The rod carries the force of a 25 mm air cylinder to the customer's load: 344 N pushing, 289 N pulling, and 10 N sideways at the tip. With the rod in, its tip stands 6.5 mm ahead of the barrel's front face and its shoulder seats on the piston 28.25 mm behind that face. The piston has a 6 mm hub bore, 5.05 mm deep from the seat to the face under the washers of an M4 × 10 screw, which clamps the two together. The first 1.4 mm of that bore is widened to 7.5 mm for a 6 × 1 mm O-ring, which seals on the rod's spigot. A cover that ends 2 mm ahead of the barrel holds a rubber seal, 9.54 mm across when free, and a 10 mm guide centred 4.1 mm behind the barrel's face. Loads screw in with an M5 thread at least 10 mm deep while an 8 mm spanner holds the rod. The stroke is 20 mm, in dry air with grease, and 30,000 are needed a year.

The seal and guide want a hard, smooth surface, so the rod is C45, turned, ground to 9.94 mm and hard chromed to 10 f8, about 9.98 mm. The spigot is masked, as the same 0.04 mm would take it from 5.98 to 6.02 mm, too big for the piston's hub. Bending is slight: with the rod out, 10 N acts about 31 mm ahead of the guide, and 310 / 98 gives 3 MPa in bending.

The body is 34.75 mm long from tip to shoulder. Behind it a 5.98 mm spigot centres the piston. At 4.8 mm it stops 0.25 mm short of the washers' face, so the screw clamps the piston and not the spigot's end.

The 8 mm flats are 3 mm long, which calls for a thin spanner, and stay 1.5 mm outside the cover when the rod is in. The tip tapers to 9.34 mm, under the seal's free size. That starts the seal but doesn't carry it past the flats, whose ends step up sharply to the full 10 mm and would cut its lips. At assembly a thin sleeve must line the seal until the flats are through, and then come off over the tip. The M5 thread runs 11.5 mm in a 14 mm hole, which gives the tap room; the M4 hole at the other end is 12.5 mm deep, with 13 mm of solid steel between them.

The part in OpenSCAD (millimetres):

```openscad
// Piston rod. Outer end at z = 0.

$fn = 96;

LENGTH = 41;
EDGE = 0.3;
DEBURR = 0.2;
LAND = 0.8;
REAR_SEAT_DEPTH = 3.6;
REAR_Z = REAR_SEAT_DEPTH - LENGTH;
BUMPER_T = 1.8;
POCKET_DEPTH = 1.2;
WEAR_GROOVE_W = 2.15;
SEAL_GROOVE_W = 2.5;
MAGNET_T = 2;
MAGNET_GROOVE_W = MAGNET_T - 0.1;  // the piston's groove pinches its magnet ring
HUB_BORE = 6;
SCREW_M = 4;
SCREW_CORE = 3.3;
SCREW_THREAD = 10;
SCREW_DEPTH = 12.5;
WEAR_Z = LAND + WEAR_GROOVE_W / 2;
SEAL_Z = WEAR_Z + LAND + (WEAR_GROOVE_W + SEAL_GROOVE_W) / 2;
MAGNET_Z = SEAL_Z + LAND + (SEAL_GROOVE_W + MAGNET_GROOVE_W) / 2;
PISTON_L = MAGNET_Z + MAGNET_GROOVE_W / 2 + LAND;
ROD_SEAT_Z = PISTON_L - POCKET_DEPTH;
HOME_Z = REAR_Z + BUMPER_T - POCKET_DEPTH;
ROD_D = 9.94;  // 10 f8 once chromed
ROD_OUT = 6.5;
FLATS = 8;
FLATS_L = 3;
NOSE = 0.3;
NOSE_L = 1.4;
ROD_M = 5;
ROD_CORE = 4.2;
ROD_THREAD = 11.5;
ROD_DEPTH = 14;
SPIGOT_D = HUB_BORE - 0.02;
SPIGOT_L = 4.8;
ROD_L = ROD_OUT - (HOME_Z + ROD_SEAT_Z);

r = ROD_D / 2;
spigot = SPIGOT_D / 2;
end = -ROD_L - SPIGOT_L;
eps = 0.01;

module rod_body() {
    rotate_extrude()
        polygon([
            [0, 0], [0, end], [spigot - EDGE, end], [spigot, end + 2 * EDGE],
            [spigot, -ROD_L], [r, -ROD_L], [r, -NOSE_L],
            [r - NOSE, -EDGE], [r - NOSE - EDGE, 0]
        ]);
}

// Countersunk threaded hole, from its mouth at z = 0 up along +z
module threaded_hole(d, core, thread, depth, chamfer) {
    rotate_extrude()
        polygon([
            [0, -eps], [d / 2 + chamfer + eps, -eps], [d / 2, chamfer],
            [d / 2, thread], [core / 2, thread],
            [core / 2, depth], [0, depth]  // both core holes end flat, without the drill's point
        ]);
}

difference() {
    rod_body();

    for (side = [-1, 1])
        translate([0, side * (FLATS + ROD_D) / 2, (eps - FLATS_L) / 2])
            cube([ROD_D, ROD_D, FLATS_L + eps], center = true);

    mirror([0, 0, 1])
        threaded_hole(ROD_M, ROD_CORE, ROD_THREAD, ROD_DEPTH, EDGE);

    translate([0, 0, end])
        threaded_hole(SCREW_M, SCREW_CORE, SCREW_THREAD, SCREW_DEPTH, DEBURR);
}
```
